- Houses the pivot of an air cylinder in a frame's crossbar.
- The crossbar is 41.3 mm square tube with 3 mm walls. Datum: its back face; x runs forward, along the pivot.
- Two bought flanged bushes, Ø28 × Ø32, go in from the ends. Each is 22 mm long overall, with a 2 mm flange that stays outside.
- An axle runs through both, and is held by a clip in front.
- The cylinder pulls or pushes across the axle at x = -73, with up to 5.0 kN.
- In front, this part must end before x = 80, because of the glass.
- The bushes must stand in line after the frame is finished. 200 a year.

The cylinder's force acts far behind the bar, so the bushes carry a couple, and their spacing decides the size of it. A sleeve flush with the 41.3 mm bar would load the rear bush with about 23 kN, or 37 MPa. At 66 mm long the bush centres stand 48 mm apart, and that falls to 13.6 kN and 22 MPa. The sleeve starts flush at the back and stands out 25 mm in front, inside the limit.

It passes right through the bar and is welded there, so both walls hold it. A bush's flange seats on the flush back end, so the weld there must be ground flush, and a 0.5 mm chamfer would leave it hardly any depth. The outer edge of that end therefore has a 2 mm chamfer for the weld to fill. Its outside is Ø38.1, which still fits within the bar's height, but its Ø38.5 hole leaves only 1.4 mm of the bar above and below; with the Ø32 bore the sleeve's own wall is 3 mm.

I turn it from S355 with stock left in the bore. Welding pulls such a thin wall out of round, so both bush seats are bored in one pass afterwards.

The model, in CadQuery:

```python
"""Pivot sleeve, its bore as finished after welding. z = 0 is the end flush with the bar's back face; z runs forward, as x does in the brief."""

import cadquery as cq

LEAD = 0.5  # lead-in chamfer
PIVOT_SLEEVE_D = 38.1
PIVOT_SLEEVE_L = 66
FOOT_BUSH_D = 32
WELD_EDGE = 2  # chamfer round the back end; the weld fills it and is ground flush

result = (
    cq.Workplane("XY")
    .circle(PIVOT_SLEEVE_D / 2)
    .extrude(PIVOT_SLEEVE_L)
    .faces("<Z").edges().chamfer(WELD_EDGE)
    .faces(">Z").edges().chamfer(LEAD)
    .faces(">Z").workplane().hole(FOOT_BUSH_D)
    .edges(cq.selectors.RadiusNthSelector(0)).chamfer(LEAD)
)
```
